This jaw carries a force-measuring cell on a gripper's slider. Datum: the middle of the slider's top face; x points away from the part gripped, h is height.

Slider: 29.2 × 15 mm, M2.5 threads at x ±5, holes for 2 mm dowels at x ±11. A 3.2 × 7 mm passage at x 0, its long side across the slider and 1.1 mm off centre, brings up the cell's lead with its plug.

Cell: a 17 mm wide plate faces the part, its back at x −0.1, from h 7 to 23. Behind it a body 12 mm wide, h 7 to 21, reaches to x 11.3. The last 3 mm is its fixed foot, with M2 threads at h 9.5 and 17.5; the rest must move freely by 0.1 mm. In overload the plate should come to rest on the jaw.

The finger is pushed outward at h 29.8 with 60 N, or 190 N if the drive stalls. Dry air; 1,000 a year.

The cell's body has to sit inside the jaw, so I make an L-shaped block of 7075 with a pocket in its upright. It is milled in four set-ups and anodised.

The foot is 30 × 17 mm and 5 mm thick. The upright runs from x 0 to 15 and up to h 23. Its face at x 0 stands 0.1 mm behind the cell's plate and is the overload stop.

The pocket has two widths. At the bottom, 12.04 mm locates the cell's foot; above it, 12.24 mm leaves the moving part 0.12 mm a side. Side walls of 2.4 mm remain. Even if they carried 190 N alone, they would see about 190 × 24.3 / 178 = 26 MPa, which is little for 7075.

Two M2 screws enter from the outer side, their heads sunk 2 mm. The M2.5 screws to the slider go in from above, one of them through a 5 mm bore and the pocket. The cell covers both, so they are tightened before it is fitted. The lead's passage continues through the foot into the pocket.

The part in build123d (millimetres):

```python
"""Jaw A. The slider's top face is at y = -14 and height runs toward -y: h = -14 - y. JAW_FRONT is the top, at h 23."""

import math
from build123d import *

EDGE = 0.3  # broken edges and lead-ins
CLEAR = {2: 2.2, 2.5: 2.8, 3: 3.3}
COUNTERBORE = {2: 4, 2.5: 5}
POINT = math.tan(math.radians(31))  # a 118 degree drill's point, by its radius
SLIDER_FACE = -14
JAW_L, JAW_W, JAW_R, JAW_FOOT, JAW_FRONT = 30, 17, 2, -19, -37
JAW_SCREWS, JAW_DOWELS = (-5, 5), (-11, 11)
JAW_SINK = 2.7
DOWEL = 2
DOWEL_IN = 3.5
DOWEL_PILOT = DOWEL - 0.2
CELL_BACK = -21
SEAT_A = 0
CELL_SCREWS = (-23.5, -31.5)
CELL_SCREW_SEAT = 13
CELL_W = 12
CELL_FLOOR = 11.3
BASE_T = 3
BASE_X = CELL_FLOOR - BASE_T
CELL_GAP = 0.1  # overload stops: the plate meets the jaw at about 120 N, and sideways the cell's moving part meets the pocket
POCKET_FRONT, POCKET_BACK, POCKET_R, POCKET_FIT = -35.5, -19.5, 2.6, 0.04  # the pocket's bottom locates the cell's foot
PASSAGE = (3.2, 7)
PASSAGE_Z = 1.1
X = Vector(1, 0, 0)
Y = Vector(0, 1, 0)


def at_x(x):
    """A sketch plane across x, with the coordinates y, z; it extrudes toward +x."""
    return Plane.YZ.offset(x)


def at_y(y):
    """A sketch plane across y, with the coordinates x, z; it extrudes toward -y."""
    return Plane.XZ.offset(-y)


def facing(point, way):
    """The place whose +z points that way."""
    return Plane(origin=point, z_dir=way).location


def turned(*profile):
    """A solid of revolution about z, from (radius, z) corners."""
    with BuildPart() as part:
        with BuildSketch(Plane.XZ):
            Polygon(*profile, align=None)
        revolve(axis=Axis.Z)
    return part.part


def holes(points, way, *steps):
    """Cuts a hole at each point of a face that looks that way; steps are (diameter, depth) corners."""
    corners = [(0, 0), *((d / 2, -deep) for d, deep in steps)]
    cutter = turned(*corners, *([(0, corners[-1][1])] if corners[-1][0] else []))
    with Locations(*[facing(p, way) for p in points]):
        add(cutter, mode=Mode.SUBTRACT)


def ream_drill(d, deep):
    """Diameter and depth of the hole under a blind reamed one."""
    return round(d) - 0.2, deep + 0.6


def reamed(d, deep, blind=True):
    core, floor = ream_drill(d, deep)
    return (d + 2 * EDGE, 0), (d, EDGE), (d, deep), *([(core, deep), (core, floor), (0, floor + core / 2 * POINT)] if blind else [])


def stepped(d, through):
    """Drilled through and reamed part of the way: the step keeps the dowel in."""
    return *reamed(d, DOWEL_IN, blind=False), (DOWEL_PILOT, DOWEL_IN), (DOWEL_PILOT, through)


def counterbored(d, sink, deep):
    return (COUNTERBORE[d], 0), (COUNTERBORE[d], sink), (CLEAR[d], sink), (CLEAR[d], deep)


def span(u0, u1, height, r=0):
    """Adds to the sketch a rectangle from u0 to u1, centred in height."""
    with Locations(((u0 + u1) / 2, 0)):
        RectangleRounded(abs(u1 - u0), height, r) if r else Rectangle(abs(u1 - u0), height)


def passage_outline():
    with BuildSketch() as s:
        with Locations((0, PASSAGE_Z)):
            SlotOverall(PASSAGE[1], PASSAGE[0], rotation=90)
    return s.sketch


def jaw_block(seat):
    """An L: the foot lies on the slider, and the upright's inner face is at x = seat."""
    high = SLIDER_FACE - JAW_FRONT
    with BuildPart() as jaw:
        with BuildSketch(at_y(SLIDER_FACE)):
            RectangleRounded(JAW_L, JAW_W, JAW_R)
        extrude(amount=high)
        fillet(jaw.faces().sort_by(Axis.Y)[0].edges(), JAW_R)
        with BuildSketch(at_y(JAW_FOOT)):
            span(-JAW_L, seat, 2 * JAW_W)
        extrude(amount=high, mode=Mode.SUBTRACT)
        holes([(x, JAW_FRONT, 0) for x in JAW_SCREWS], -Y, *counterbored(2.5, JAW_FOOT - JAW_FRONT + JAW_SINK, high))
        holes([(JAW_DOWELS[0], SLIDER_FACE, 0)], Y, *stepped(DOWEL, SLIDER_FACE - JAW_FOOT))
        holes([(JAW_DOWELS[1], SLIDER_FACE, 0)], Y, *reamed(DOWEL, DOWEL_IN))
    return jaw.part


def pocket_outline(play):
    with BuildSketch() as s:
        span(POCKET_FRONT, POCKET_BACK, CELL_W + play, POCKET_R)
    return s.sketch


POCKET_STEPS = ((POCKET_FIT + 2 * CELL_GAP, BASE_X), (POCKET_FIT, CELL_FLOOR))

with BuildPart() as jaw:
    add(jaw_block(SEAT_A))
    for play, floor in POCKET_STEPS:
        with BuildSketch(at_x(SEAT_A)):
            add(pocket_outline(play))
        extrude(amount=floor - SEAT_A, mode=Mode.SUBTRACT)
    holes([(JAW_L / 2, y, 0) for y in CELL_SCREWS], X, *counterbored(2, JAW_L / 2 - CELL_SCREW_SEAT, JAW_L / 2 - CELL_FLOOR))
    with BuildSketch(at_y(SLIDER_FACE)):
        add(passage_outline())
    extrude(amount=SLIDER_FACE - CELL_BACK, mode=Mode.SUBTRACT)

result = jaw.part
```
